The elbow of a rented welding robot needs a cover over its electronics. It will be hit by hoses, clamps and elbows, and sparks land on it. Heights are from the joint's output face.

The housing below is 84 mm outside and 77 inside. Its rim runs along a hollow slant: height 64.5 opposite the arm's branch, 76.5 at the sides, 101.5 over the branch. A foam gasket needs a gap of 2.1 mm there. A 70 mm circuit board lies at 90 to 91.6, with plugs on it up to about 101. Three hexagonal pillars, 5.5 across flats with M3 threads, end at 101.6, on a 58 circle at 60°, 180° and 300° from the branch. They hold the board too, so side blows must not reach them. Sealing is to IP54; the depot opens it with a hex key. 100 a year, for which a small plastic mould is allowed.

I mould it in flame-retardant PC-ABS, tough enough for knocks. The wall is 2.2 mm and the roof 2.6, with 1° of draft, and everything draws along the axis, so the mould needs no slides.

Side blows go into the housing, not the pillars: twenty-four ribs, 15° apart all round, run down the wall and end in lugs that reach 3 mm below the housing's rim, with 0.1 mm of play a side in its 77 mm bore. They start 1 mm outside the board at their tips, and their draft leaves 0.7 mm at its height.

Six of them stand over the branch, for a blow from opposite it. Without them only the two lugs at 52.5° from the branch would meet it, after 0.16 mm, and a push of 100 N would put 82 N on each, about 140 N/mm² at its root, where this plastic yields near 55. With them four lugs share that push at 26 N each, about 43 N/mm², and they touch after 0.11 mm at most. The bosses' sockets clear the pillars' corners by 0.4 mm; 0.6 mm narrower, they would touch at 0.12.

The gasket leans over the housing's mouth at the branch, so I ask its designer for six notches in its inner edge, 3 mm wide and 2 deep, at 7.5, 22.5 and 37.5° on both sides of the branch. The cap's wall presses only on the foam outside them.

Nor may the screws clamp the cap to the pillars' ends, or the pillars would bend with it before any lug touched. They stand 46.6 mm tall, and 0.1 mm takes about 34 N on the three, more if the cap holds their tops upright. So each screw clamps a steel sleeve instead of the plastic, 4 mm outside, 3.2 inside and 3 long, in a 4.6 mm hole. The sleeve passes through the sealing washer too: under it, its narrow rim would sink into the nylon and let the head clamp the cap. It is glued on its screw and cured beforehand, so that it can't drop on the board. The cap can then slide 0.3 mm, enough to reach its lugs, while the gasket presses it up against the sealing washers, 0.1 mm clear of the pillars' ends.

Three bosses slip 1.5 mm over the pillars' ends, which finds the holes for the fitter, and leave 2.4 mm of plastic under each washer. The sealing washers are nylon, 7 mm outside with a 4.2 mm hole, and the counterbores are 7.8 mm wide, so that the cap can slide round them too. The screws must go in dry, since liquid thread locker cracks this plastic.

The top edge is rounded 5 mm. A shallow recess in the crown, 0.6 deep, is followed inside to keep the wall even.

The part in build123d (millimetres):

```python
"""Elbow cap."""

import math
from dataclasses import dataclass
from build123d import *

DRILL_POINT = 140
COLLAR_WALL = 4
FACE_GAP = 0.5  # between a housing and the collar that turns on it
SEAL_STEP = 0.6
O_GLAND = 1.15
O_STRETCH = 0.5  # of its bore in the groove
BAND_FREE = 0.98
CAP_EDGE, CAP_DISH, CAP_DISH_SHARE, CAP_DRAFT = 5, 0.6, 0.62, 1
CAP_WALL, CAP_ROOF, CAP_FLOOR, CAP_PILOT, CAP_BOSS_R = 2.2, 2.6, 2.5, 1.5, 5.2
CAP_RIBS, CAP_RIB_PITCH = 24, 15  # all round; at the branch, where the gasket leans over the mouth, it needs notches for them
CAP_RIB_T, CAP_RIB_DRAFT, CAP_LUG, CAP_LUG_PLAY = 1.7, 0.5, 3, 0.1  # the ribs end in lugs that enter the housing's bored mouth
SEAL_WASHER = (4.2, 7, 0.5)  # nylon, under the cap's screws and round their sleeves
CAP_SLEEVE, CAP_SLIDE, CAP_LIFT = 4, 0.3, 0.1  # the screws clamp steel sleeves; the cap slides round them, clear of the pillars' ends
GASKET_GAP = 2.1
SPLINE_Z = -2  # face of the circular spline
SEAL_W, SEAL_RIB = 4, 1.5
PLATE_RIM = 2
SLEEVE_FLANGE, SLEEVE_WALL, SLEEVE_FLOOR, SLEEVE_SPIGOT, SLEEVE_HUB = 4, 2, 5, 1.5, 2
MAGNET_OVER = 2
RING_T = 2
RING_GAP = 0.6
READER_T = 1
READER_SEAT = 1.3
BRACKET_T = 5
STEADY_FLOAT = 0.5  # each way, of the cable tube's bearing in the bracket
BOARD_T = 1.6
PILLAR_ANGLE = 60
BEARINGS = {"6700": (10, 15, 4, 11.8), "6701": (12, 18, 4, 14), "6802": (15, 24, 5, 17.9), "6803": (17, 26, 5, 19.9),
            "6804": (20, 32, 7, 23.8), "6805": (25, 37, 7, 28.8)}  # ISO 15 bore, outside, width; inner ring's outside


@dataclass
class Stack:
    """The parts behind the motor that joints of like size share."""
    name: str
    front: str  # motor bearings
    rear: str
    steady: str  # bearing of the cable tube
    outer_seal: tuple  # shaft and bore; the two lip seals shut the grease in the reducer
    inner_seal: tuple
    shaft_bore: float
    cam_screw: float
    brake_d: float
    brake_l: float
    pillar_pcd: float
    pillars: tuple  # under the board, and from it to the cap
    board_d: float
    peak_amps: float
    cooled: bool
    wire_d: float  # of the power cores in the cable tube: 2.5 or 1 mm2, fine strands in ETFE, made for torsion
    lay: float  # radius on which the grommets hold them
    plug_x: float  # end of their plug

    def __post_init__(self):
        self.tube_d = self.shaft_bore - 1
        self.tube_bore = self.shaft_bore - 4
        self.tube_end = BEARINGS[self.steady][0]
        self.ring_bore = BEARINGS[self.rear][0] - 1
        self.cam_pcd = (BEARINGS[self.front][0] + self.shaft_bore) / 2
        self.brake_pcd = self.brake_d - 6
        self.spigot_r = self.brake_d / 2 + 0.5
        self.socket_r = self.board_d / 2 - 5.5
        self.board_slot = self.tube_end, self.tube_bore  # oval, so that its grommet can't turn
        self.reader_h = SLEEVE_SPIGOT + self.brake_l + 2 * RING_GAP + RING_T + READER_T  # over the encoder bracket's feet
        self.bracket_h = round(self.reader_h + BRACKET_T + READER_SEAT, 1)


LARGE = Stack("Large", "6805", "6803", "6701", outer_seal=(25, 32), inner_seal=(28, 35), shaft_bore=14, cam_screw=2.5, brake_d=50, brake_l=16,
              pillar_pcd=58, pillars=(35, 10), board_d=70, peak_amps=14.5, cooled=True, wire_d=2.5, lay=2.5, plug_x=20)


@dataclass
class Size:
    """One size of joint. z runs from the output face to the cap; the branch points along x."""
    name: str
    stack: Stack
    d: float  # housing
    length: float  # over the cap
    wall: float
    branch_z: float
    branch_l: float  # from the axis to the band
    blend: float
    band: float
    cap: tuple  # its depth opposite the branch, at the sides, and at the branch
    rim_screw: tuple
    gear: int  # frame size of the strain wave unit
    gear_screws: int
    gear_screw_l: float
    output_screws: int
    spline_w: float
    race_w: float
    hat_t: float
    motor: tuple  # outside, stack, length over the windings, stator bore, rotor bore, bare rim, lead
    motor_nm: float
    lead_r: float
    brake_nm: float
    torque: tuple  # what the reducer bears: without a time limit, in starts and stops, and for a moment

    def __post_init__(self):
        self.r = self.d / 2
        self.branch_r = self.r - 0.5
        self.collar_r = self.r - 1
        self.band_bore_r = round(BAND_FREE * self.collar_r - 0.05, 1)
        self.pilot_r = self.collar_r - COLLAR_WALL
        self.seal_r = self.pilot_r - SEAL_STEP
        self.o_ring_bore = 2 * (self.seal_r - O_GLAND) - O_STRETCH
        self.rim_z = -(self.band + FACE_GAP) / 2 - 0.1
        self.gear_r = self.r - 2
        self.gear_pcd = self.d - 10
        self.spline_r = self.r - 12
        self.output_pcd = 2 * self.spline_r - (8 if self.gear == 20 else 6)
        self.pitch_r = round(self.gear * 1.27, 1)
        self.race_z = SPLINE_Z + self.spline_w
        self.outer_z = self.race_z + 2
        self.brim_r = self.gear_pcd / 2 - 3
        self.hat_z = self.race_z + self.race_w + 1
        self.plate_z = self.hat_z + self.hat_t
        self.sleeve_z = self.plate_z + PLATE_RIM
        self.ledge_z = self.sleeve_z + SLEEVE_FLANGE
        self.ledge_thread = self.outer_z + self.gear_screw_l - self.ledge_z + 1
        self.ledge_end = self.ledge_z + self.ledge_thread + 4
        self.sleeve_r = self.motor[0] / 2 + SLEEVE_WALL
        self.ledge_r = self.gear_pcd / 2 - 3.5
        self.front_z = self.plate_z
        self.front_end = self.front_z + BEARINGS[self.stack.front][2]
        self.seal_z = self.front_z - SEAL_RIB - SEAL_W
        self.stator_z = self.front_end + 3 + MAGNET_OVER
        self.winding_z = self.stator_z + (self.motor[1] + self.motor[2]) / 2
        self.floor_z = self.winding_z + 1
        self.rear_z = self.floor_z - SLEEVE_HUB
        self.deck_z = self.floor_z + SLEEVE_FLOOR
        self.brake_z = self.deck_z + SLEEVE_SPIGOT
        self.bracket_z = self.deck_z + self.stack.reader_h
        self.motor_ring_z = self.bracket_z - READER_T - RING_GAP - RING_T
        self.steady_z = self.bracket_z + STEADY_FLOAT
        self.output_ring_z = self.bracket_z + BRACKET_T + READER_T + RING_GAP
        self.board_z = self.deck_z + self.stack.pillars[0]
        self.post_z = self.board_z + BOARD_T + self.stack.pillars[1]
        self.mouth_z = self.length - self.cap[0] - CAP_LUG


ELBOW_SIZE = Size("Elbow", LARGE, d=84, length=107.5, wall=3.5, branch_z=56, branch_l=50, blend=7, band=9, cap=(43, 31, 6), rim_screw=(3, 10),
                  gear=17, gear_screws=12, gear_screw_l=30, output_screws=16, spline_w=6.5, race_w=14, hat_t=3,
                  motor=(60, 10, 19, 43, 33, 1.8, 1.6), motor_nm=0.5, lead_r=26.5, brake_nm=0.6, torque=(31, 70, 143))
UP = (Align.CENTER, Align.CENTER, Align.MIN)
DOWN = (Align.CENTER, Align.CENTER, Align.MAX)


def polar(r, angle):
    return r * math.cos(math.radians(angle)), r * math.sin(math.radians(angle))


def bevelled(corners):
    """A closed outline; a third number at a corner is its chamfer."""
    points = []
    for before, here, after in zip([corners[-1], *corners], corners, [*corners[1:], corners[0]]):
        if len(here) == 2:
            points.append(here)
            continue
        for other in (before, after):
            share = here[2] / math.dist(here[:2], other[:2])
            points.append((here[0] + (other[0] - here[0]) * share, here[1] + (other[1] - here[1]) * share))
    return points


def half_section(corners):
    """The sketch of a round piece, from its (radius, z) corners."""
    return Face(Wire.make_polygon([(r, 0, z) for r, z in dict.fromkeys(bevelled(corners))]))


def circle_of(pcd, count, z, start=0, turn=Rot()):
    return [Pos(*polar(pcd / 2, start + k * 360 / count), z) * turn for k in range(count)]


@dataclass
class Holes:
    """Like holes; each spot lies on the surface, with its z out of the metal."""
    spots: list
    d: float
    depth: float
    through: bool = False
    thread: float = 0  # pitch
    reamed: bool = False
    seat: tuple = ()  # counterbore: diameter, depth
    sink: float = 0  # countersink: diameter
    point: float = DRILL_POINT

    @property
    def drill(self):
        return self.d - self.thread - 0.2 * self.reamed

    @property
    def drilled(self):
        return self.depth + (0 if self.through else 2 * self.thread + 0.6 * self.reamed)

    def room(self):
        r, over = self.d / 2, 0.01
        mouth = [(self.seat[0] / 2, over), (self.seat[0] / 2, -self.seat[1]), (r, -self.seat[1])] if self.seat else \
            [(self.sink / 2 + over, over), (r, r - self.sink / 2)] if self.sink else [(r, over)]
        point = self.drill / 2 / math.tan(math.radians(self.point / 2))
        floor = [(0, -self.depth)] if self.drilled == self.depth else [(self.drill / 2, -self.depth), (self.drill / 2, -self.drilled), (0, -self.drilled - point)]
        hole = Solid.revolve(half_section([(0, over), *mouth, (r, -self.depth), *floor]), 360, Axis.Z)
        return [spot * hole for spot in self.spots]


def drill(*patterns):
    for holes in patterns:
        add(holes.room(), mode=Mode.SUBTRACT)


def mouth(j):
    """Where the spigot that enters a housing's branch has its origin."""
    return Pos(j.branch_l + j.band, 0, j.branch_z) * Rot(0, 90, 0)


def seam(j):
    """Centre (x, z) and radius of the hollow curve on which a cap meets its housing."""
    arc = Edge.make_three_point_arc(*[(x, 0, j.length - depth) for x, depth in zip((-j.r, 0, j.r), j.cap)])
    return arc.arc_center.X, arc.arc_center.Z, arc.radius


def above_seam(j, lift=0):
    x, z, r = seam(j)
    return Solid.make_cylinder(r - lift, 2 * j.d, Plane((x, -j.d, z), x_dir=(0, 0, 1), z_dir=(0, 1, 0)))


def pillar_spots(stack, z):
    return circle_of(stack.pillar_pcd, 3, z, PILLAR_ANGLE)


def cap_cone(j, wall, top):
    """The cap's drafted barrel, less a wall."""
    lean, middle = math.tan(math.radians(CAP_DRAFT)), j.length - j.cap[1]
    return Solid.make_cone(j.r - wall + lean * middle, j.r - wall - lean * (top - middle), top)


def cap_rib(j, angle):
    """A drafted rib, from the roof to a lead-in below the housing's rim; it is trimmed with the cap."""
    (x, z, radius), seat, inner, lean = seam(j), j.r - j.wall - CAP_LUG_PLAY, j.stack.board_d / 2 + 1, math.tan(math.radians(CAP_RIB_DRAFT))
    tip = z - math.sqrt(radius ** 2 - (polar(seat, angle)[0] - x) ** 2) - CAP_LUG
    corners = [(inner, tip), (seat - 0.8, tip), (seat + 5.2, tip + 9), (seat + 5.2, j.length + 5), (inner - lean * (j.length + 5 - tip), j.length + 5)]
    sides = [Wire.make_polygon([(r, side * (CAP_RIB_T / 2 - lean * (j.length - CAP_ROOF - h)), h) for r, h in corners]) for side in (-1, 1)]
    return Rot(0, 0, angle) * Solid.make_loft(sides, True)


j = ELBOW_SIZE

outside, inside = [cone.fillet(r, cone.edges().sort_by(Axis.Z)[-1:]) for cone, r in ((cap_cone(j, 0, j.length), CAP_EDGE), (cap_cone(j, CAP_WALL, j.length - CAP_ROOF), CAP_EDGE - CAP_WALL))]
hollow = inside - [cap_rib(j, 180 + (k - (CAP_RIBS - 1) / 2) * CAP_RIB_PITCH) for k in range(CAP_RIBS)]
with BuildPart() as cap:
    add(outside)
    add(hollow, mode=Mode.SUBTRACT)
    add(above_seam(j, GASKET_GAP) + Solid.make_cylinder(j.r - j.wall - CAP_LUG_PLAY, j.length), mode=Mode.INTERSECT)
    with Locations(*pillar_spots(j.stack, j.post_z - CAP_PILOT)):  # bosses that slip over the pillars
        Cone(CAP_BOSS_R, CAP_BOSS_R + 0.2, CAP_PILOT + j.length - j.post_z - 1, align=UP)
        Cone(3.9, 3.6, CAP_PILOT + CAP_LIFT, align=UP, mode=Mode.SUBTRACT)  # wide enough for the lugs to touch first
    fillet(cap.edges().filter_by_position(Axis.Z, j.length - CAP_ROOF - 0.01, j.length - CAP_ROOF + 0.01).filter_by(GeomType.CIRCLE).sort_by(SortBy.RADIUS)[:3], 1)
    dish_r = CAP_DISH_SHARE * j.r
    with Locations((0, 0, j.length)):  # the round recess in the crown
        Cone(dish_r - CAP_DISH / 2, dish_r, CAP_DISH, align=DOWN, mode=Mode.SUBTRACT)
    with Locations((0, 0, j.length - CAP_ROOF)):  # the inside follows it, for an even wall
        Cone(dish_r, dish_r + CAP_DISH, CAP_DISH, align=DOWN)
    drill(Holes(pillar_spots(j.stack, j.length), CAP_SLEEVE + 2 * CAP_SLIDE, j.length - j.post_z, True,
                seat=(SEAL_WASHER[1] + 0.2 + 2 * CAP_SLIDE, j.length - j.post_z - CAP_FLOOR)))  # 0.2 is the washer's play on its sleeve

result = cap.part
```
